When a child forces a toy robot's driven joint, this part must give way and then grip again, with no adjustment, thousands of times.

1. It passes torque from a driver to a cup round it. It slips at 0.2 N m in both directions.
2. The driver is a bar across the axis, 3 mm wide and 19.2 mm long, standing on a disc, with a boss of 9.2 mm diameter in its middle.
3. The cup has a bore of 24.4 mm with twelve V grooves. Their flanks lie at 40 degrees to the tangent, and their bottoms 12.5 mm from the axis.
4. Between disc and cup there are 3.8 mm of height.
5. It must not rattle at rest. Grease is allowed.
6. 20,000 are needed a year.

A separate spring with balls would need several pieces in 3.8 mm of height. One acetal ring can be spring and teeth together, and acetal recovers well from repeated bending.

The ring is 23.2 mm across and 3.6 high. Two opposite teeth reach 12.6 mm from the axis, slightly further than the grooves, so they stay sprung at rest. At 0.2 N m each passes about 8 N. To click over, each moves in by 0.4 mm and the ring goes oval. The 0.6 mm gap to the bore leaves room for the bulge a quarter turn away.

There, two pairs of forks hold the driver's bar with 0.2 mm of play, away from the teeth. The wall is 1.1 mm at the teeth and grows to 1.6 at the forks. I estimate 38 MPa when it slips. That and the slip torque have to be tested.

The model, in CadQuery:

```python
"""Clutch ring. Its two teeth sit in the cup's grooves; above 0.2 N m the ring goes oval, at 38 MPa, and they click on."""

import math
import cadquery as cq

DRAFT = 0.7  # degrees, on all the ring's sides
PLAY = 0.2  # between mouldings that slide together or turn
TOOTH_NOSE = 0.3
HUB_BORE_R = 12.2
CLUTCH_H = 3.6
CLUTCH_R = 11.6
CLUTCH_WALL = 1.1
CLUTCH_TIP = HUB_BORE_R + 0.4
CLUTCH_FLANK = 40
DRIVER_BAR, DRIVER_REACH, FORK_T, FORK_SWELL = 3, 9.6, 1.8, 0.5


def v_teeth(count, reach, flank, depth, nose=TOOTH_NOSE):
    """V teeth round z, the first on +x. Their flanks lie where those of a tooth with its tip at that reach do, whatever their own nose."""
    apex = reach + TOOTH_NOSE * (1 / math.cos(math.radians(flank)) - 1)
    half = depth / math.tan(math.radians(flank))
    tooth = (
        cq.Sketch()
        .polygon([(apex, 0), (apex - depth, half), (apex - depth, -half), (apex, 0)])
        .vertices(">X")
        .fillet(nose)
        .reset()
    )
    return cq.Sketch().parray(0, 0, 360, count).each(lambda loc: tooth.moved(loc)).reset()


def drafted(sketch, spread):
    """The sketch's outline raised to the ring's height, where it has spread by that much."""
    foot = sketch.reset().faces().val().outerWire()
    head = foot.offset2D(spread, "intersection")[0].moved(cq.Location((0, 0, CLUTCH_H)))
    return cq.Workplane(obj=cq.Solid.makeLoft([foot, head], True))


outline = cq.Sketch().circle(CLUTCH_R).face(v_teeth(2, CLUTCH_TIP, CLUTCH_FLANK, 1.5)).clean()

opening = (
    cq.Sketch()
    .slot(2 * FORK_SWELL, 2 * (CLUTCH_R - CLUTCH_WALL - FORK_SWELL))  # thicker toward the forks
    .rarray(DRIVER_BAR + PLAY + FORK_T, 2 * (DRIVER_REACH - 0.4), 2, 2)
    .rect(FORK_T, 2.6, mode="s")
    .reset()
    .vertices()
    .filter(lambda corner: DRIVER_BAR < abs(corner.X) < 2 * DRIVER_BAR and abs(corner.Y) > DRIVER_REACH - 1)
    .fillet(1)
)

slope = CLUTCH_H * math.tan(math.radians(DRAFT))
ring = drafted(outline, -slope).cut(drafted(opening, slope))

result = ring
```
